The outer segment of a prosthetic finger is parted down its middle plane, and this is the half that takes the screw heads; 600 a year. From the middle joint's axis (y toward the palm, z to the tip, x from the parting) it grips a 5.5 mm hub end beyond x 3.4, stays within x 5.8 beside the fork, clears a spring coil of 8.3 mm outside and 6.4 mm overall width, and holds a 2.5 mm pin at (5.4,4) for a rod 2.5 mm thick on the parting. The other half brings 2 mm dowels, 3 mm proud, at (2.6,10) and (0.4,28.6), and pilots 4.9 mm deep for 1.7 x 8 tapping screws at (-3.2,9) and (1.9,34); a rubber pad has a 2 mm keel on the parting. The tip bears 44 N sideways, and 32 N on the pad; the latter puts 147 N on this half's hub seat and 141 N on its pin.

The shape is a fingertip outside and a spring housing inside, so it is powder-printed in PA12; the fits are machined afterwards.

Beside the joint the half is 5.6 mm thick and the spring's pocket takes 3.4 mm, which leaves a 2.2 mm cheek for the hub: 147 / (5.5 x 2.2) = 12 MPa. The rod's slot is only 1.55 mm deep, so the cheek beside it supports the pin close to the load, at 14 MPa. The lobe round that pin has 1.95 mm of wall, but the spring's pocket cuts into it and leaves 1.04 mm on that side, so the pin's knurl grips only in the outer part of the cheek, beyond the pocket.

The first dowel slides in a 2.03 mm hole. The second has a slot with 0.3 mm each way along the finger, because hub and first dowel already hold that direction and it need only stop rotation. Screw heads seat 3.6 mm from the parting, which leaves 4.4 mm of screw for the other half; at (1.9,34) the pad's keel takes 1 mm of that, and 3.4 mm is left in nylon. A hollow beyond the joint saves weight.

CAD program (build123d, mm):

```python
"""Distal screw half."""

import functools
import math
from collections import namedtuple
from build123d import *

Finger = namedtuple("Finger", "name x y z splay fan length middle bend")
FINGERS = INDEX, MIDDLE, RING, LITTLE = (
    Finger("index", 24.5, -11.5, 93, 0, 6, 39, 28, 35.9),
    Finger("middle", 1.5, -16.5, 96, 0, -1, 43, 28, 0),
    Finger("ring", -20, -16, 93.6, 4, -4, 39, 28, 0),
    Finger("little", -40, -10, 86, 10.5, -5, 34, 21.5, 0),
)
ROD_EYE = (5.4, 4)
ROD_T = 2.5
LOBE_R = 3.2
LINK_T = 2
ROD_PIN = 2.5
SMALL_PIN = 2
NYLON_RUN = 0.03
GAP = 0.2
PRINT_GAP = 0.3
Bush = namedtuple("Bush", "d length flange_d flange_t")
JOINT_BUSH = Bush(5.5, 2.3, 6.8, 0.4)
FORK_EAR_R = 4.5
TONGUE_W = 11.2
SPRING_ROOM = 6.8
SPRING_WIRE = 0.7
SPRING_R = 3.8
SPRING_LEGS = (9, 6)
SPRING_WALL = -SPRING_R - SPRING_WIRE / 2
DISTAL_SCREW, PAD_SCREW = (-3.2, 9), (1.9, 6)  # the second from the fingertip's bend
TAPPER_D, TAPPER_L, TAPPER_PILOT, TAPPER_HEAD, TAPPER_SEAT = 1.7, 8, 1.3, 3.4, 3.6
PAD_LINE = [(10, -1.5), (3.6, 2), (7.6, 15), (1, 18)]  # from the fingertip's bend
PAD_KEEL_W, PAD_KEEL = 2, [(*PAD_SCREW, 2.4), (5.5, 5.5, 1.5), (6.4, 12.6, 1.6)]
HALF_DOWELS, HALF_DOWEL_DEPTH = [(2.6, 10), (0.4, 0.6)], 3.8  # the second from the fingertip's bend
DOWEL_SLOT_W, DOWEL_SLOT_PLAY = 2.05, 0.3  # the screw half takes the second in a slot, with so much play each way along the finger
NAIL = [(-4, 7), (-1.3, 7), (3.8, 16.2), (-4, 16.2)]
CREASE, CREASE_DEPTH = [(-9, 1.9), (1, -2.6), (1, -1.8), (-9, 2.7)], 0.5  # across the back, where a last joint would be


def distal_rows(middle):
    return [(-5, 6.6, -7, 6.9, 3.6), (3, 6.8, -7.2, 7.2, 3.4), (0.45 * middle, 6.7, -7.2, 6.6, 2.6), (middle - 3.5, 6.5, -7.2, 6, 2.4), (middle - 0.5, 6.1, -6.2, 5.5, 2.4),
            (middle + 4.5, 5.9, -3.2, 9, 2.4), (middle + 10, 5.6, -0.4, 11.4, 2.4), (middle + 15, 5.3, 2.2, 12.6, 2.4), (middle + 18, 4.1, 4.6, 12.2, 2.3), (middle + 19.5, 1.5, 7.4, 10.2, 2.1)]


PITCH = {1.6: 0.35, 2: 0.4, 2.5: 0.45, 3: 0.5, 4: 0.7, 10: 1.5}
X = (1, 0, 0)
Z = (0, 0, 1)
LEFT = (-1, 0, 0)


def polar(r, angle, about=(0, 0)):
    return about[0] + r * math.cos(math.radians(angle)), about[1] + r * math.sin(math.radians(angle))


def outline(corners):
    """A face from corners (u, v), or (u, v, radius) where they are rounded."""
    face = Face(Wire.make_polygon([c[:2] for c in corners]))
    for c in corners:
        if len(c) > 2:
            face = face.fillet_2d(c[2], [min(face.vertices(), key=lambda v: math.dist(tuple(v)[:2], c[:2]))])
    return face


def belt(wheels):
    """A face inside a belt laid anticlockwise round circles (u, v, radius); radius 0 is a corner, a negative one a hollow."""
    runs = []
    for (u, v, r), (p, q, s) in zip(wheels, wheels[1:] + wheels[:1]):
        normal = math.degrees(math.atan2(q - v, p - u) - math.acos((r - s) / math.hypot(p - u, q - v)))
        runs.append((polar(r, normal, (u, v)), polar(s, normal, (p, q)), normal))
    edges = []
    for (u, v, r), before, after in zip(wheels, runs[-1:] + runs[:-1], runs):
        if r:
            turn = (after[2] - before[2]) % 360 - 360 * (r < 0)
            edges.append(Edge.make_three_point_arc(before[1], polar(r, before[2] + turn / 2, (u, v)), after[0]))
        edges.append(Edge.make_line(after[0], after[1]))
    return Face(Wire(edges))


def across(face, x0, x1=None, mode=Mode.ADD):
    """Extrudes a (y, z) outline from x0 to x1, or x0 wide about the middle."""
    x0, x1 = (-x0 / 2, x0 / 2) if x1 is None else sorted((x0, x1))
    extrude(Plane.YZ.offset(x0) * face, x1 - x0, dir=X, mode=mode)


def oblong(u0, u1, v0, v1, radius=None):
    return outline([(u, v, radius) if radius else (u, v) for u, v in ((u0, v0), (u1, v0), (u1, v1), (u0, v1))])


def turned(profile, mode=Mode.ADD, at=Location()):
    """Revolves an (r, z) profile."""
    revolve(at * (Plane.XZ * outline(profile)), Axis(spot(at, 0, 0, 0), way(at, Z)), mode=mode)


def spot(place, *point):
    return tuple((place * Pos(*point)).position)


def way(place, direction):
    return tuple((place * Pos(*direction)).position - place.position)


def between(rows, count, spacing=None):
    """Rows at even steps on smooth curves that pass through the given ones and never overshoot them."""
    steps = [spacing(a, b) if spacing else b[0] - a[0] for a, b in zip(rows, rows[1:])]
    rates = [[(v - u) / h for u, v in zip(a, b)] for a, b, h in zip(rows, rows[1:], steps)]
    slopes = [rates[0], *([2 * p * q / (p + q) if p * q > 0 else 0 for p, q in zip(a, b)] for a, b in zip(rates, rates[1:])), rates[-1]]
    out = []
    for i in range(count):
        s, k = i * sum(steps) / (count - 1), 0
        while k < len(steps) - 1 and s > steps[k]:
            s, k = s - steps[k], k + 1
        t, h = s / steps[k], steps[k]
        out.append([(1 + 2 * t) * (1 - t) ** 2 * a + t * (1 - t) ** 2 * h * p + t * t * (3 - 2 * t) * b + t * t * (t - 1) * h * q
                    for a, b, p, q in zip(rows[k], rows[k + 1], slopes[k], slopes[k + 1])])
    return out


def loop(points):
    return Wire([Edge.make_spline([Vector(p) for p in points], periodic=True, parameters=list(range(len(points) + 1)))])


def oval(angle, fullness):
    """A point on the unit superellipse: fullness 2 is a circle, 4 nearly a square."""
    c, s = polar(1, angle)
    r = (abs(c) ** fullness + abs(s) ** fullness) ** (-1 / fullness)
    return r * c, r * s


def limb(rows):
    """A smooth segment along z through rows (z, half width, back, palm side, fullness)."""
    sections = []
    for z, half, y0, y1, n in between(rows, 24, lambda a, b: math.hypot(b[0] - a[0], max(abs(v - u) for u, v in zip(a[1:4], b[1:4])))):
        ring = [oval(67.5 + 22.5 * k, n) for k in range(16)]
        sections.append(loop([(half * u, (y0 + y1) / 2 + (y1 - y0) / 2 * v, z) for u, v in ring]))
    return Solid.make_loft(sections)


Hole = namedtuple("Hole", "kind at along d depth sink", defaults=[0])


def tap_drill(hole):
    """Diameter and depth of the hole that is drilled for a thread."""
    return round(hole.d - PITCH[hole.d], 2), hole.depth + 2 * PITCH[hole.d]


def cut_holes(holes):
    for hole in holes:
        r, depth = hole.d / 2, hole.depth
        profile = [(0, 0), (hole.sink / 2, 0), (r, hole.sink / 2 - r)] if hole.sink else [(0, 0), (r, 0)]
        profile.append((r, depth))
        if hole.kind == "tap":
            core, deep = tap_drill(hole)
            profile += [(core / 2, depth), (core / 2, deep)]
            r, depth = core / 2, deep
        profile.append((0, depth + (r * math.tan(math.radians(20)) if hole.kind in ("tap", "drill") else 0)))
        turned(profile, Mode.SUBTRACT, Plane(hole.at, z_dir=hole.along).location)


def pin_hole(at, d, width):
    """A reamed hole along x, through a piece of that width."""
    return Hole("ream", (width / 2, *at), LEFT, d, width)


LINK_ROOM, ROD_ROOM, TONGUE_ROOM = (t + 2 * PRINT_GAP for t in (LINK_T, ROD_T, TONGUE_W))


def pad_zone(points):
    """All that lies on the palm side of a pad's seat."""
    return outline([*points, (points[-1][0], points[-1][1] + 10), (20, points[-1][1] + 10), (20, points[0][1])])


def shifted(points, up):
    return [(y, z + up, *more) for y, z, *more in points]


def inset(rows, depth):
    """A limb's rows, so far under its skin."""
    return [(z, half - depth, y0 + depth, y1 - depth, n) for z, half, y0, y1, n in rows]


def distal_screws(middle):
    return [DISTAL_SCREW, *shifted([PAD_SCREW], middle)]


def distal_dowels(middle):
    return [HALF_DOWELS[0], *shifted(HALF_DOWELS[1:], middle)]


def dowel_seats(middle, side):
    """Both dowels sit in the boss half; the screw half slides over the first. Reamed in the same set-up as the holes for arbor and pin."""
    places, d = (distal_dowels(middle), SMALL_PIN) if side < 0 else (HALF_DOWELS[:1], SMALL_PIN + NYLON_RUN)
    return [Hole("seat", (0, *at), (side, 0, 0), d, HALF_DOWEL_DEPTH) for at in places]


def dowel_slot(middle):
    """The second dowel only keeps the screw half from turning on the arbor, so their distance may scatter."""
    y, z = distal_dowels(middle)[1]
    return belt([(y, z + end * DOWEL_SLOT_PLAY, DOWEL_SLOT_W / 2) for end in (-1, 1)])


def distal_holes(side):
    """The rod's pin grips by its knurl alone, in the screw half's outer cheek. Its shank spreads no wall beside the spring, and slides into the boss half."""
    return [pin_hole((0, 0), JOINT_BUSH.d, TONGUE_W), pin_hole(ROD_EYE, ROD_PIN + NYLON_RUN * (side < 0), TONGUE_W)]


def tapper_holes(at, split=0):
    """Head room and clearance on the +x side, the pilot beyond the split."""
    return [Hole("flat", (10, *at), LEFT, TAPPER_HEAD, 10 - TAPPER_SEAT), Hole("through", (TAPPER_SEAT, *at), LEFT, TAPPER_D + GAP, TAPPER_SEAT - split),
            Hole("flat", (split, *at), LEFT, TAPPER_PILOT, split + TAPPER_L - TAPPER_SEAT + 0.5)]


@functools.cache
def distal(middle):
    """Middle and end phalanx as one rigid segment, before it is parted down the middle."""
    flank = outline([(-9, -6), (9, -6), (9, 9.4), (-1, 5.4), (-3.8, 3.5), (-9, -0.6)])
    with BuildPart() as segment:
        add(limb(distal_rows(middle)))
        with BuildPart(mode=Mode.SUBTRACT):
            across(outline(shifted(CREASE, middle)), 20)
            add(limb(inset(distal_rows(middle), CREASE_DEPTH)), mode=Mode.SUBTRACT)
        across(belt([(0, 0, FORK_EAR_R), (7.3, 2.6, 0), (15, 20, 0), (15, 55, 0), (-9, 55, 0), (-9, 3, 0)]), 20, mode=Mode.INTERSECT)
        for side in (1, -1):
            across(flank, side * TONGUE_W / 2, side * 10, Mode.SUBTRACT)
        across(belt([(0, 0, LOBE_R), (*ROD_EYE, LOBE_R), (2, 9, 0)]), TONGUE_W)
        leg, coil = SPRING_LEGS[1] + 0.6, GAP - SPRING_WALL
        across(outline([(-9, -6), (9, -6), (9, 0), (coil, 0), (coil, coil, coil - 0.2), (0, coil), (0, leg), (SPRING_WALL, leg), (SPRING_WALL, 2), (-9, 0.8)]), SPRING_ROOM, mode=Mode.SUBTRACT)
        across(oblong(0, 9, -1, ROD_EYE[1] + LOBE_R), ROD_ROOM, mode=Mode.SUBTRACT)  # cheeks close beside the rod carry its pin
        across(oblong(-4, 3.4, 12.5, middle - 2, 2), 7, mode=Mode.SUBTRACT)  # hollow
        across(pad_zone(shifted(PAD_LINE, middle)), 20, mode=Mode.SUBTRACT)
        across(belt(shifted(PAD_KEEL, middle)), PAD_KEEL_W, mode=Mode.SUBTRACT)
        across(outline(shifted(NAIL, middle)), 20, mode=Mode.SUBTRACT)
        cut_holes([hole for at in distal_screws(middle) for hole in tapper_holes(at)])
    return segment.part


def make_distal_half(middle, side):
    with BuildPart() as half:
        add(distal(middle))
        split(bisect_by=Plane.YZ, keep=Keep.TOP if side > 0 else Keep.BOTTOM)
        cut_holes(distal_holes(side) + dowel_seats(middle, side))
        if side > 0:
            across(dowel_slot(middle), 0, HALF_DOWEL_DEPTH, Mode.SUBTRACT)
    return half.part


sides = (1, -1)
front_half, rear_half = (make_distal_half(MIDDLE.middle, side) for side in sides)

result = front_half
```
